This part carries an engine-driven petrol pump and joins it to the engine. Datum: centre of the face that clamps the diaphragm; Z up along the pull rod, X toward the engine.

- Engine face at X 75; two 3/8-16 bolts at Y ±23.8, Z 32.5.
- Pivot pin 6.35 × 31.75 mm, along Y at X 67, Z 49.5. It may leave no oil path outside. Arm and washers take 18 mm of its length.
- Arm: 14.5 mm wide, reaches in to X -7. Off the engine its heel rests on this part at Z 42.
- Arm's return spring: 9.6 mm wide, foot at X 70, Z 21.5, leaning 30° toward the engine, 133 N.
- Rod: top at Z 53.7, rises 11 mm.
- Main spring: 133 N up, through a 39.6 mm flange at Z 30. Above it, a rubber rim 30.8 mm across needs a recess 2 mm deep.
- Diaphragm 1.25 mm thick, squeezed by a fifth; edge bead 1.6 mm wide, 3.15 mm high, 81.2 mm across.
- A sheet skirt, 87.4 mm inside, is spun over the rim.
- Spring room vented; oil drains back.
- -40 to 120 °C; 30,000 a year.

Two hollows meet here, one from below for rod and spring and one from the engine for the arm. At 30,000 a year that suits die casting in aluminium A380, with a slide for each and walls near 3 mm.

A stop ring stands 1 mm below the clamping face. The sheet closes on it metal to metal, so 1.25 mm of diaphragm is always squeezed to 1 mm. The bead's groove is 3.4 mm wide, so the rubber can bulge both ways.

The pin lies in two blind slots that open only to the engine's face. They are 6.3 mm wide at the pin, so it jams, and each flank opens by 1.5° so that wedges can close them.

The tunnel's floor falls toward the engine to drain oil. A 4 mm vent opens the spring room to the air. I mill the flange and drill 10.3 mm bolt holes. The ears are 13 mm thick and may be porous inside, which I accept.

CAD program (build123d, mm):

```python
"""Body."""

from itertools import pairwise
from math import copysign, radians, tan
from build123d import *

RIM_R, RIM_H, RIM_BEND, RIM_SLOPE = 43.5, 6.5, 2.5, 0.12
DOME_R, DOME_H = 33.5, 18
NECK_R, NECK_H = 24, 33.5
TOWER_R, TOWER_H = 15, 69
WALL, DRAFT, BLEND, SEAM = 3, 1.5, 1, 0.2
PAD_X, BACK_X, FACE_X = 61.5, 68, 75
FLANGE_TOP, FLANGE_FOOT, EAR_Y, EAR_H = 73.5, 5.5, 32, 13
PAD_TOP, PAD_FOOT, BLOCK_Y = 56, 19.5, 21.5
BOLT_PITCH, BOLT_D, BOLT_Z = 47.6, 10.3, 32.5  # for two 3/8-16 bolts, 1-7/8 in apart
TUNNEL_Y, TUNNEL_FLARE, RIB_W = 10.5, 1.2, 3
VENT_X, VENT_Y, VENT_Z, VENT_D = 25.5, 11.5, 27.5, 4
HEAD = [(RIM_R, 1.5, 1), (RIM_R, RIM_H, RIM_BEND), (DOME_R, RIM_H + RIM_SLOPE * (RIM_R - DOME_R), BLEND), (DOME_R - 1, DOME_H - 3, 7),
        (NECK_R, DOME_H, 1.5), (NECK_R - 0.8, NECK_H, 1.5), (TOWER_R, NECK_H + 1.5, 1.5), (TOWER_R - 1.5, TOWER_H - 0.4, 1.5), (0, TOWER_H)]
TUNNEL = [(0, 10), (30, 10), (30, 30.5, 2.5), (BACK_X + 2, 21), (BACK_X + 2, 66), (0, 63.5)]
FLANGE = [(0, FLANGE_FOOT), (6.5, FLANGE_FOOT + 0.2, 12), (EAR_Y, BOLT_Z - EAR_H / 2, 2), (EAR_Y, BOLT_Z + EAR_H / 2, 2),
          (10, FLANGE_TOP - 0.3, 15), (0, FLANGE_TOP)]
PAD = [(0, PAD_FOOT), (EAR_Y + 2, PAD_FOOT + 2), (EAR_Y + 2, 41.5), (BLOCK_Y, 44, 2), (BLOCK_Y - 1, PAD_TOP - 0.6, 4), (0, PAD_TOP)]
PAD_BAR = [(59, 25), (PAD_X + 3, 24), (PAD_X + 3, PAD_TOP - 1), (59, PAD_TOP - 1)]
BAR_Y = 13.5
NECK_RIB = [(-31.5, 13), (-21, 13), (-21, 32)]
FLANGE_RIBS = [[(59, 63), (BACK_X + 2, 63), (BACK_X + 2, 73)], [(43, 30), (BACK_X + 2, 6), (BACK_X + 2, 30)]]
CEILING_Z, SEAL_R, SEAL_DEPTH = 30, 15.5, 2
GROOVE_R, GROOVE_W, GROOVE_DEPTH, STOP_R = 40.8, 3.4, 1.5, 41.9  # groove in which the diaphragm's bead can bulge both ways, and the stop ring round it
MOUTH_W, DRAIN_W = 18.9, 6
RELIEFS = [([(6, 22.5, 2), (18.2, 22.5, 2), (12.8, BOLT_Z, 8), (18.2, 42.5, 2), (6, 42.5, 2)], 10),
           ([(1.5, 10.4, 2), (8.5, 10.4, 2), (8.5, 15, 2), (1.5, 15, 2)], 4)]  # outline and depth of the flange's pockets
PIVOT = Vector(67, 0, 49.5)
PIN_D, PIN_L, SLOT_W = 6.35, 31.75, 6.3  # dowel 1/4 x 1-1/4 in
WEDGE_Y, WEDGE_W, WEDGE_END, WEDGE_CHAMFER, WEDGE_TIGHT = 12.8, 6, FACE_X - PIVOT.X - 0.1, 1.2, 0.06
ARM_T = 1.9
WEB_Z = 8
FORK_Z = 0.5
HEEL_Z = -7.5
KNEE, SLOPE = Vector(6.5, 0, WEB_Z), 30
DOWN_SLOPE = Vector(1, 0, 0).rotate(Axis.Y, SLOPE)
OFF_SLOPE = Vector(0, 0, 1).rotate(Axis.Y, SLOPE)
COLLAR_T = 2.28
SQUEEZED = 1
STROKE = 11
RIVET_H = 1.4
COLLAR_Z = PIVOT.Z + FORK_Z
ROD_TOP = COLLAR_Z + COLLAR_T + RIVET_H
STAKE_W = 3
RETURN_SPRING = dict(wire=1.8, outer=9.6, active_coils=11, free_length=35.5, fitted_length=31)
ARM_SEAT = KNEE + DOWN_SLOPE * 15 - OFF_SLOPE * ARM_T
BODY_SEAT = PIVOT + ARM_SEAT - OFF_SLOPE * RETURN_SPRING["fitted_length"]


def profile(outline, plane=Plane.XZ):
    with BuildSketch(plane) as sketch:
        with BuildLine():
            FilletPolyline([p[:2] for p in outline], radius=[sum(p[2:]) for p in outline], close=True)
        make_face()
    return sketch.sketch


def beside(line, gap):
    """The same rounded line, gap to its left."""
    ways = [(Vector(b[:2]) - Vector(a[:2])).normalized() for a, b in pairwise(line)]
    moved = []
    for point, a, b in zip(line, ways[:1] + ways, ways + ways[-1:]):
        spot = Vector(point[:2]) + (a + b).rotate(Axis.Z, 90) * gap / (1 + a.dot(b))
        moved.append((spot.X, spot.Y, *(r - gap * copysign(1, a.cross(b).Z) for r in point[2:])))
    return moved


def on_seat(along, off=0):
    """A corner measured from the return spring's seat in the body."""
    spot = BODY_SEAT + DOWN_SLOPE * along + OFF_SLOPE * off
    return spot.X, spot.Z


def off_parting(edge):
    return abs(edge.center().Y) > BLEND


def tunnel_half():
    with BuildPart() as tunnel:
        extrude(profile(TUNNEL), TUNNEL_Y, dir=(0, 1, 0))
        draft(faces().sort_by(Axis.Y)[1:-1], Plane.ZX, DRAFT)
        draft(faces().sort_by(Axis.Y)[-1], Plane.YZ, -TUNNEL_FLARE)
        fillet(faces().sort_by(Axis.Y)[-1].edges(), 1.5)
        with Locations(Plane((VENT_X, VENT_Y - 1, VENT_Z), z_dir=(0, 1, 0))):  # vent boss
            Cone(VENT_D - 0.2, VENT_D - 0.5, 2)
    return tunnel.part


def rib(outline, reach=RIB_W / 2, both=False):
    with BuildPart() as gusset:
        extrude(profile(outline), reach, dir=(0, 1, 0), both=both)
        fillet(edges().filter_by(off_parting), BLEND)
    return gusset.part


def body_outside(stock=0):
    """The casting before it is cored, parted on y = 0. Stock is what the flange carries for milling, none here."""
    with BuildPart() as body:
        # One half of the flange, with the bolt pad on its back
        extrude(profile(PAD, Plane.YZ.offset(PAD_X)), BACK_X - PAD_X)
        with Locations((BACK_X, 0, 0)):
            Box(FACE_X + stock - BACK_X, EAR_Y + 2, FLANGE_TOP + 2, align=Align.MIN)
        draft(faces().filter_by(Axis.X).sort_by(Axis.X)[1], Plane.ZX, 2.5)
        draft(faces().sort_by(Axis.X)[0], Plane.ZX, 1)
        fillet(edges().filter_by(Axis.X, reverse=True).filter_by_position(Axis.Y, 1, EAR_Y).filter_by_position(Axis.Z, 1, FLANGE_TOP), 1.3)
        extrude(profile(FLANGE, Plane.YZ), FACE_X + 2, mode=Mode.INTERSECT)
        fillet(edges(Select.NEW).filter_by(lambda e: off_parting(e) and e.bounding_box().max.X < FACE_X - 1), BLEND)
        # Tunnel and gussets
        add(tunnel_half())
        fillet(edges(Select.NEW).filter_by(off_parting), BLEND)
        add([rib(outline) for outline in FLANGE_RIBS])
        fillet(edges(Select.NEW).filter_by(off_parting), 0.8)
        add(rib(PAD_BAR, BAR_Y))
        fillet(edges(Select.NEW).filter_by(off_parting), 0.5)
        mirror(about=Plane.XZ)
        # Rim, dome, neck and tower, with the gusset and the die's seam
        revolve(profile([(0, -SQUEEZED), (STOP_R, -SQUEEZED), *HEAD], Plane.YZ), Axis.Z)
        fillet(edges(Select.NEW), BLEND)
        add(rib(NECK_RIB, both=True))
        fillet(edges(Select.NEW), 0.8)
        seam = [(-r, *rest) for r, *rest in beside(HEAD, -SEAM)[2:-1]]
        extrude(profile([(0, RIM_H), seam[0][:2], *seam[1:], (0, TOWER_H - 2)]), 0.3, both=True)
    return body.part


def head_room():
    # Bead groove, clamping land, spring room, seal recess, tower bore and vent pocket, cored from below
    ledge, stop = CEILING_Z + SEAL_DEPTH, ROD_TOP + STROKE
    inner, outer = GROOVE_R - GROOVE_W, GROOVE_R
    with BuildPart() as room:
        revolve(profile([(0, -2), (outer + 0.2, -2), (outer - 0.1, GROOVE_DEPTH, 0.5), (inner + 0.1, GROOVE_DEPTH, 0.5), (inner, 0, 0.4),
                         (DOME_R + 1, 0, 4), (DOME_R - 2.2, 3, 5), (DOME_R - 3.7, DOME_H - 5, 4),
                         (NECK_R - WALL, DOME_H - 2, 3), (NECK_R - WALL - 0.8, CEILING_Z, 0.5), (SEAL_R, CEILING_Z), (SEAL_R - 0.1, ledge, 0.5),
                         (TOWER_R - WALL, ledge), (TOWER_R - WALL - 1.2, stop, BLEND), (0, stop)]), Axis.Z)
        with BuildSketch(Plane.XY.offset(5)), Locations((VENT_X - 5, 0)):
            RectangleRounded(15, 17, 1.5)
        extrude(amount=CEILING_Z - 5, taper=1.5)
    return room.part


def reliefs(outline, depth):
    with BuildPart() as pockets:
        extrude(profile(outline, Plane.YZ.offset(FACE_X + 1)), depth + 1, dir=(-1, 0, 0), taper=3)
        fillet(edges().group_by(Axis.X)[0], BLEND)
        mirror(about=Plane.XZ)
    return pockets.part


def taper(start, end, width):
    """What lies between a pin slot's flanks from start to end, measured from the pivot, where they are width apart."""
    near, far = (width / 2 + x * tan(radians(DRAFT)) for x in (start, end))
    return profile([(start, -near), (end, -far), (end, far), (start, near)], Plane.XY)


def pin_slots():
    with BuildPart() as slots:
        with BuildSketch(Plane.XZ), Locations((PIVOT.X, PIVOT.Z)):
            Circle(SLOT_W / 2)
            add(taper(0, WEDGE_END + 2, SLOT_W))
        extrude(amount=PIN_L / 2 + 0.4, both=True)
        draft(faces().filter_by(Axis.Y), Plane.YZ.offset(PIVOT.X), -DRAFT)
        fillet(edges().filter_by(off_parting), 0.5)
    return slots.part


def arm_room():
    # Tunnel, arm's rest, oil drain, spring seat with its tooth, pin slots and pockets, cored from the flange
    sill, (out, foot) = PIVOT.Z + HEEL_Z - 0.1, on_seat(9)
    with BuildPart() as room:
        extrude(profile([(4, sill), (14.5, sill, BLEND), (14.5, 37, BLEND), (*on_seat(-5), 2), (out, foot), (out, 63.5), (4, 61.5)]), MOUTH_W / 2, both=True)
        draft(faces().filter_by(Axis.Y), Plane.YZ.offset(FACE_X), -TUNNEL_FLARE)
        fillet(edges().filter_by(off_parting).filter_by_position(Axis.X, 5, out - 1), 0.8)
        extrude(profile([(4, 38), (20, 36), (20, sill + 1), (4, sill + 1)]), DRAIN_W / 2, both=True)
        extrude(profile([on_seat(-2.6), on_seat(2.6), on_seat(2.6, 2.8)]), 1.4, both=True, mode=Mode.SUBTRACT)
        add([pin_slots(), *(reliefs(*pocket) for pocket in RELIEFS)])
    return room.part


def make_pin_wedge(tight=WEDGE_TIGHT, width=WEDGE_W):
    with BuildPart() as wedge:
        with BuildSketch(Plane.XZ):
            add(taper(PIN_D / 2, WEDGE_END, SLOT_W + tight))
            fillet(vertices().group_by(Axis.X)[0], 0.5)
            chamfer(vertices().group_by(Axis.X)[-1], WEDGE_CHAMFER)
        extrude(amount=width / 2, both=True)
    return wedge.part


staked = True

with BuildPart() as body:
    add(body_outside())
    add([head_room(), arm_room()], mode=Mode.SUBTRACT)
    with Locations(Plane.YZ.offset(FACE_X)), Locations((0, BOLT_Z)), GridLocations(BOLT_PITCH, 0, 2, 1):
        Hole(BOLT_D / 2, FACE_X - PAD_X + 1)
    with Locations(Plane.XZ), Locations((VENT_X, VENT_Z)):
        Hole(VENT_D / 2, VENT_Y + 1)
    if staked:  # the slots' edges are punched down onto the wedges' chamfers
        with Locations(PIVOT), GridLocations(0, 2 * WEDGE_Y, 1, 2):
            with Locations((WEDGE_END - WEDGE_CHAMFER / 2, 0)):
                Box(WEDGE_CHAMFER, STAKE_W, SLOT_W + 1)
            add(make_pin_wedge(tight=0, width=STAKE_W), mode=Mode.SUBTRACT)
        with Locations((FACE_X, 0, PIVOT.Z)), GridLocations(0, 2 * WEDGE_Y, 1, 2):
            Box(WEDGE_CHAMFER, STAKE_W, SLOT_W + 1.6, mode=Mode.SUBTRACT)

result = body.part
```
